Two of these span between a drone's legs and carry the tray with its battery and the slung load. Measured from the middle of the span, the legs' axes cross at ±178.6 mm; plastic clamps there grip an 18 mm round, starting 14 mm inside each leg's axis, and hold it with an M4 bolt at ±154.6 mm that is tilted 23.4° from horizontal. Two tray brackets saddle the same round from one side, the one toward which the clamp bolts slope down, centred at ±100 mm, each with two horizontal M4 screws 48 mm apart that are pulled tight through it. In the steepest pull-up a bracket is pressed down with up to 116 N, 31 mm beside the round's axis. The aircraft flies in rain and lands on gravel; 600 are needed a year.

Clamps and saddles ask for a plain 18 mm round, so this is standard tube, 18 × 1.5 mm in 6061-T6, sawn to 329 mm and drilled in a jig. It is anodised against the wet.

Bending is mild. Each bracket's 116 N acts 78.6 mm from the leg, which gives 9.1 N m; on 296 mm³ that is 31 MPa. Its 31 mm offset twists the tube with 3.6 N m, or 6 MPa of shear. The bracket holes run horizontally, through the sides of the tube, where bending stress is lowest. The clamp holes near the ends follow the clamps' tilt of 23.4°.

Tightening is the harder case, because a screw pulled through a thin tube flattens it. Each of the four bracket holes is therefore opened to 7.1 mm in the wall under the bracket and left at 4.5 mm in the other. A 7 mm spacer sleeve slips in through the large hole, stands on the inside of the far wall and meets the bracket's saddle. The screw then squeezes the sleeve and leaves the tube round.

CAD program (build123d, mm):

```python
"""Cross rail."""

from math import atan2, cos, degrees, radians, sin
from build123d import *

ARM_Z = 523
LEG_R = 231
CLEAR = {3: 3.4, 4: 4.5, 5: 5.5}
LEG_XY = LEG_R * cos(radians(45))
LEG_TOP, KNEE_Z, SKID_X, HEEL_Y, SKID_Z, LEG_END_Y = ARM_Z - 24, 396, 270, 327, 17.5, 205
RAIL_D = 18
RAIL_WALL = 1.5
RAIL_Z = 342
RAIL_END = 14
RAIL_SCREW = 24
BRACKET_X = 100
BRACKET_SCREW = 24
CRUSH_D = 7
DOWN = (Align.CENTER, Align.CENTER, Align.MAX)
LEG_PATH = [Vector(LEG_XY, LEG_XY, LEG_TOP), Vector(LEG_XY, LEG_XY, KNEE_Z), Vector(SKID_X, HEEL_Y, SKID_Z), Vector(SKID_X, LEG_END_Y, SKID_Z)]
SHIN = (LEG_PATH[2] - LEG_PATH[1]).normalized()
RAIL_NODE = LEG_PATH[1] + SHIN * ((RAIL_Z - KNEE_Z) / SHIN.Z)
RAIL_TWIST = degrees(atan2(SHIN.Y, -SHIN.Z))


def polar(r, angle, side=0):
    """The point at radius r on the ray at that angle, moved sideways from it."""
    c, s = cos(radians(angle)), sin(radians(angle))
    return (r * c - side * s, r * s + side * c)


def drill(d, depth):
    """A hole down from each current location."""
    Cylinder(d / 2, depth, align=DOWN, mode=Mode.SUBTRACT)


def drill_through(d, length=1000):
    Cylinder(d / 2, length, mode=Mode.SUBTRACT)


def facing(origin, way):
    """A place whose z points along way."""
    return Plane(origin, z_dir=way).location


PEG_WAY = Vector(0, *polar(1, RAIL_TWIST))
CRUSH_X = [s * (BRACKET_X + t * BRACKET_SCREW) for s in (-1, 1) for t in (-1, 1)]
RAIL_HOLES = [(x, (0, 1, 0)) for x in CRUSH_X] + [(s * (RAIL_NODE.X - RAIL_SCREW), PEG_WAY) for s in (-1, 1)]

with BuildPart() as rail:
    with BuildSketch(Plane.YZ):
        Circle(RAIL_D / 2)
        Circle(RAIL_D / 2 - RAIL_WALL, mode=Mode.SUBTRACT)
    extrude(amount=RAIL_NODE.X - RAIL_END, both=True)
    with Locations(*[facing((x, 0, 0), way) for x, way in RAIL_HOLES]):
        drill_through(CLEAR[4])
    with Locations(*[facing((x, 0, 0), (0, 1, 0)) for x in CRUSH_X]):
        drill(CRUSH_D + 0.1, RAIL_D)

result = rail.part
```
